Two equal gears turn a rover's wheel drive through a right angle; this is the one on the lying motor shaft. Their axes cross at 90°, 18.4 mm apart, and the ratio is 1:1. Distances along the shaft are from the upright gear's axis.

- The shaft is 5 mm, with a flat 0.5 deep from 11 to 6 on the motor side. Its shoulder stands at 12 on that side; a bearing begins at 9 on the other.
- A flat steering gear turns with its upper face 10.5 below this shaft's axis.
- The mate, in phosphor bronze, is made to the same drawing. Its plain end stands on the inner ring of a 685 bearing, 6.9 across, 7.5 from the middle of its teeth.
- Peak torque is 0.5 N·m, at about 90 rpm. The teeth are open to some dust, with dry lubrication only.
- Twelve a year. Once the bearing has been pulled, the gear must come off with hand tools.

Crossed helical gears suit equal gears on offset axes, and small errors along either shaft do not upset them. Both have a right-hand helix of 45°. Thirteen teeth of module 1 give a pitch diameter of 13 / cos 45° = 18.4, which is the centre distance. The tips reach 10.2 from the axis, just clear of the steering gear.

The teeth touch at a point and slide, so this gear is 42CrMo4, turned, hobbed and hardened against the softer bronze. Phosphate on the teeth holds the dry film. The face is 10 wide.

The peak tooth force is 0.5 / 0.0092 = 54 N, and at 45° the thrust is as large. A 15 mm hub, 7 long, stands against the shoulder, and an M4 set screw in it bears on the flat. At the other end a collar of 6.8, 2.5 long, lets the same drawing serve the mate: it stands on the bearing's inner ring without touching the outer one.

The part in CadQuery (millimetres):

```python
"""Screw gear. z = 0 is the collar's end, 7.5 from the upright gear's axis on the bearing's side; z runs toward the motor."""

from math import acos, atan2, cos, degrees, pi, radians, sin, tan
import cadquery as cq

LEAD_IN = 0.3
MODULE, PRESSURE_ANGLE, BACKLASH = 1, 20, 0.08  # backlash is in modules
SCREW_TEETH, SCREW_HELIX, SCREW_W, SCREW_HUB = 13, 45, 10, 7
SCREW_PITCH_D = MODULE * SCREW_TEETH / cos(radians(SCREW_HELIX))
SCREW_TIP_D = round(SCREW_PITCH_D + 2 * MODULE, 1)
COLLAR_D, COLLAR_W = 6.8, 2.5
HUB_D, BORE_D, SET_D = 15, 5, 4


def polar(r, angle):
    return r * cos(radians(angle)), r * sin(radians(angle))


def involute(base, r):
    angle = acos(min(base / r, 1))
    return tan(angle) - angle


def tooth_gap(teeth, module, z, width, helix):
    """The gap between two right-handed involute teeth, starting on +x at z."""
    pitch, slope = module * teeth / cos(radians(helix)) / 2, tan(radians(PRESSURE_ANGLE))
    base = pitch * cos(atan2(slope, cos(radians(helix))))

    def half(r):
        return degrees(pi / teeth / 2 + module * BACKLASH / 2 / pitch + involute(base, r) - involute(base, pitch))

    root, form, middle, tip = (pitch + height * module for height in (-1.25, -1, 0.1, 1.2))
    twist = degrees(width * tan(radians(helix)) / pitch)
    gap = (
        cq.Workplane("XY", origin=(0, 0, z))
        .moveTo(root, 0)
        .lineTo(*polar(root, 0.7 * half(form)))
        .lineTo(*polar(form, half(form)))
        .threePointArc(polar(middle, half(middle)), polar(tip, half(tip)))
        .lineTo(tip + module, 0)
        .lineTo(*polar(tip, -half(tip)))
        .threePointArc(polar(middle, -half(middle)), polar(form, -half(form)))
        .lineTo(*polar(root, -0.7 * half(form)))
        .close()
        .twistExtrude(width, twist)
    )
    # one tooth points along +x at the middle of the face
    return gap.rotate((0, 0, 0), (0, 0, 1), 180 / teeth - twist / 2)


SCREW_GEAR_SET = COLLAR_W + SCREW_W + SCREW_HUB / 2

gear = (
    cq.Workplane("XY")
    .circle(COLLAR_D / 2).extrude(COLLAR_W)
    .faces(">Z").workplane().circle(SCREW_TIP_D / 2).extrude(SCREW_W)
    .faces(">Z").workplane().circle(HUB_D / 2).extrude(SCREW_HUB)
    .faces(">Z").workplane().hole(BORE_D)
    .faces(">Z").edges().chamfer(LEAD_IN)
    .faces("<Z").edges(cq.selectors.RadiusNthSelector(0)).chamfer(LEAD_IN)
)

gap = tooth_gap(SCREW_TEETH, MODULE, COLLAR_W, SCREW_W, SCREW_HELIX)
for k in range(SCREW_TEETH):
    gear = gear.cut(gap.rotate((0, 0, 0), (0, 0, 1), k * 360 / SCREW_TEETH))

set_hole = cq.Workplane("YZ", origin=(0, 0, SCREW_GEAR_SET)).circle(SET_D / 2).extrude(HUB_D / 2)

result = gear.cut(set_hole)
```
